- Carries a satellite's momentum wheel and one torque rod, and keeps loose wires off the wheel.
- Datum: the deck, and the line of its two M2.5 threads at x = ±20, y = 0. A 2 mm dowel stands out 3 at x = 0, y = 0.
- Wheel axis: along y, 25 mm above the deck. The flywheel is 48 across, from y = 5.5 to 26.5.
- Bearings 6 x 13 x 5, from y = -2.5 to 2.5 and 16.5 to 21.5, put in from the back with a spacer between. A plate behind them, with two M2 screws at x = ±11 and height 25, shuts them in.
- Motor stator: bore 16, from y = 6.5 to 16.5. Its lead, in a pressed-in PTFE sleeve 3.1 across, goes back to circuit boards at y < -6.5.
- Torque rod: 10 across, 48 long, along x at y = -7.9, height 6.5.
- Lid at height 50. Under it, from height 43, ledges of the frame reach in to y = 22.8 at x = ±20.5.
- Another torque rod, 10 across, stands upright at x = 29.7, y = 21.5.
- Rotor 0.22 kg, centred near y = 16.4; 20 g at launch.
- Two a year.

Stator and bearings share one axis, so one tube carries both: 15.96 mm outside for the stator and a 13.02 mm slip seat inside, bored from the back in one setting up to a 1 mm lip. Its wall is 1.5 mm. At 20 g the rotor weighs 43 N, and bending in the tube stays below 5 MPa.

The tube stands on an upright 7 mm thick with an ear at each side for the deck screws. With the rotor, the stand, stator, bearings and torque rod come to about 0.33 kg, or 65 N at 20 g. Taken at the wheel's height, tipping asks at most 65 × 25/4.5/2 = 181 N of each screw.

A fence 1.5 mm thick spreads behind the flywheel. From it a hood reaches round both sides, 1 mm off the rim and 0.5 mm below the lid, and stops a loose lead that comes straight from the boards. It doesn't close the wheel in: below height 17 the sides are open, and the hood ends 5 mm short of the flywheel's front at -x and 10 mm at +x. A loose lead can get round there to the rim, and a longer hood can't stop it: the upright torque rod stands 29.7 - 5 - 24 = 0.7 mm off the rim, which leaves no room for a wall. So the harness's designer is asked to have every lead near the wheel bonded down before it runs, with no free length as long as its way round to the rim. The shortest way round is about 8 mm, so the bonds there are at most 5 mm apart, and a broken end falls 3 mm short. Milling all this from one piece of 6061-T6 saves joints in a crowded box.

A foot at the back, bored 10.1 mm, holds the torque rod. A 3 mm hole above the tube lets the stator's lead out.

The part in FreeCAD (millimetres):

```python
"""Wheel stand, drawn with the deck at z = 281 and the line of its threads at y = 18.5."""

import math

import FreeCAD as App
import Part
from FreeCAD import Vector

LEAD_IN = 0.3
CLEARANCE = {2: 2.4, 2.5: 2.9, 2.845: 3.1, 3: 3.4}
SLIP = 2.05


def mirrored(points):
    """The right half of an outline, and its left half after it."""
    return [*points, *((-p[0], *p[1:]) for p in reversed(points))]


Z_SHELF = 281
Z_LID = 331
Z_WHEEL = 306
WHEEL_D = 48
STAND_Y, STAND_T, STAND_L, STAND_R, EAR_T, STAND_SCREWS = 16, 7, 25, 15, 6, [(x, 18.5) for x in (-20, 20)]
STAND_DOWEL = (0, 18.5)
RETAINER_X = 11
STATOR_LEAD_R = 11
STAND_HOLE = 3
FENCE_T, HOOD_X, HOOD_Z, HOOD_R, HOOD_GAP, HOOD_YS = 1.5, 26.5, (298, Z_LID - 0.5), WHEEL_D / 2 + 1, 10, (40, 35)
WHEEL_BEARING, WHEEL_THROAT = (6, 13, 5), 11.5  # 686, 440 N static; the rotor's centre of mass lies between the two
WHEEL_SEAT = WHEEL_BEARING[1] + 0.02
STATOR = (16, 27, 10)
STATOR_Y = 25
ROD_D = 10
Z_ROD = 287.5
ROD_X_AT = (0, 10.6)
SADDLE_H = 13.5
SADDLE_R = 6.5
BACK, UP, DOWN, LEFT = Vector(0, 1, 0), Vector(0, 0, 1), Vector(0, 0, -1), Vector(-1, 0, 0)


def outline(y, corners):
    """A face at y through corners (x, z, radius)."""
    points = [Vector(x, y, z) for x, z, _ in corners]
    bends = []
    for i, (p, corner) in enumerate(zip(points, corners)):
        r = corner[2]
        if not r:
            bends.append((p, p, p))
            continue
        before = (points[i - 1] - p).normalize()
        after = (points[(i + 1) % len(points)] - p).normalize()
        half = before.getAngle(after) / 2
        reach = r / math.tan(half)
        middle = p + (before + after).normalize() * (r / math.sin(half) - r)
        bends.append((p + before * reach, middle, p + after * reach))
    edges = []
    for i, (start, middle, end) in enumerate(bends):
        edges.append(Part.LineSegment(bends[i - 1][2], start).toShape())
        if corners[i][2]:
            edges.append(Part.Arc(start, middle, end).toShape())
    return Part.Face(Part.Wire(edges))


def bore(d, depth, at, way, lead_in=0.0):
    """The tools for a hole that starts at a point and runs that way."""
    tools = [Part.makeCylinder(d / 2, depth, at, way)]
    if lead_in:
        tools.append(Part.makeCone(d / 2 + lead_in, d / 2, lead_in, at, way))
    return tools


def drilled(d, depth, at, way):
    """A blind hole that ends in the drill's point."""
    return bore(d, depth, at, way) + [Part.makeCone(d / 2, 0, 0.3 * d, at + way * depth, way)]


def reamed(d, depth, at, way):
    """A blind pin hole, drilled 0.6 deeper."""
    return bore(d, depth, at, way, 0.2) + drilled(round(d - 0.2, 1), depth + 0.6, at, way)


JOURNAL_Y = STAND_Y + STAND_L - 1

ear, face, (low, high) = STAND_SCREWS[1][0] + 3.5, STAND_Y + STAND_T, HOOD_Z

upright = outline(STAND_Y, mirrored([(ear, Z_SHELF, 0), (ear, Z_SHELF + EAR_T, 0), (STAND_R, Z_SHELF + EAR_T, 2.1), (STAND_R, Z_WHEEL + STAND_R, 12)]))
fence = outline(face, mirrored([(ear, Z_SHELF, 0), (ear, low - 3, 6.2), (HOOD_X, low, 0), (HOOD_X, high, 2)]))
stand = upright.extrude(BACK * STAND_T).fuse(fence.extrude(BACK * -FENCE_T))

# The hood leaves the front and the low sides open, so the leads near the wheel are bonded down, at most 5 apart where the way round to the rim is shortest
for hand, end in zip((-1, 1), HOOD_YS):
    side = Part.makeBox(
        HOOD_X - HOOD_GAP, end - face, high - low,
        Vector(hand * (HOOD_X + HOOD_GAP) / 2 - (HOOD_X - HOOD_GAP) / 2, face, low),
    )
    hood = fence.extrude(BACK * (end - face)).common(side)
    hood = hood.cut(Part.makeCylinder(HOOD_R, end - face, Vector(0, face, Z_WHEEL), BACK))
    stand = stand.fuse(hood)

hub = Vector(0, STAND_Y, Z_WHEEL)
shoulder = Part.makeCylinder(STATOR[0] / 2 + 1, STATOR_Y - STAND_Y, hub, BACK)
post = Part.makeCylinder(STATOR[0] / 2 - 0.02, STAND_L, hub, BACK)
post = post.makeChamfer(LEAD_IN, [e for e in post.Edges if abs(e.CenterOfMass.y - STAND_Y - STAND_L) < 1e-4])

saddle_l = STAND_Y - ROD_X_AT[1] + SADDLE_R
saddle = Part.makeBox(20, saddle_l, SADDLE_H, Vector(-10, STAND_Y - saddle_l, Z_SHELF))
stand = stand.fuse(shoulder).fuse(post).fuse(saddle).removeSplitter()

holes = bore(WHEEL_SEAT, JOURNAL_Y - STAND_Y, hub, BACK, LEAD_IN)
holes += bore(WHEEL_THROAT, STAND_L, hub, BACK)
holes += bore(STAND_HOLE, STAND_T, Vector(0, STAND_Y, Z_WHEEL + STATOR_LEAD_R), BACK)
for x in (-RETAINER_X, RETAINER_X):
    holes += bore(2, STAND_T, Vector(x, STAND_Y, Z_WHEEL), BACK)
holes += bore(ROD_D + 0.1, 20, Vector(10, ROD_X_AT[1], Z_ROD), LEFT)
for x, y in STAND_SCREWS:
    holes += bore(CLEARANCE[2.5], EAR_T, Vector(x, y, Z_SHELF + EAR_T), DOWN)
holes += reamed(SLIP, 3.2, Vector(*STAND_DOWEL, Z_SHELF), UP)
for hole in holes:
    stand = stand.cut(hole)

result = stand.removeSplitter()
Part.show(result)
```
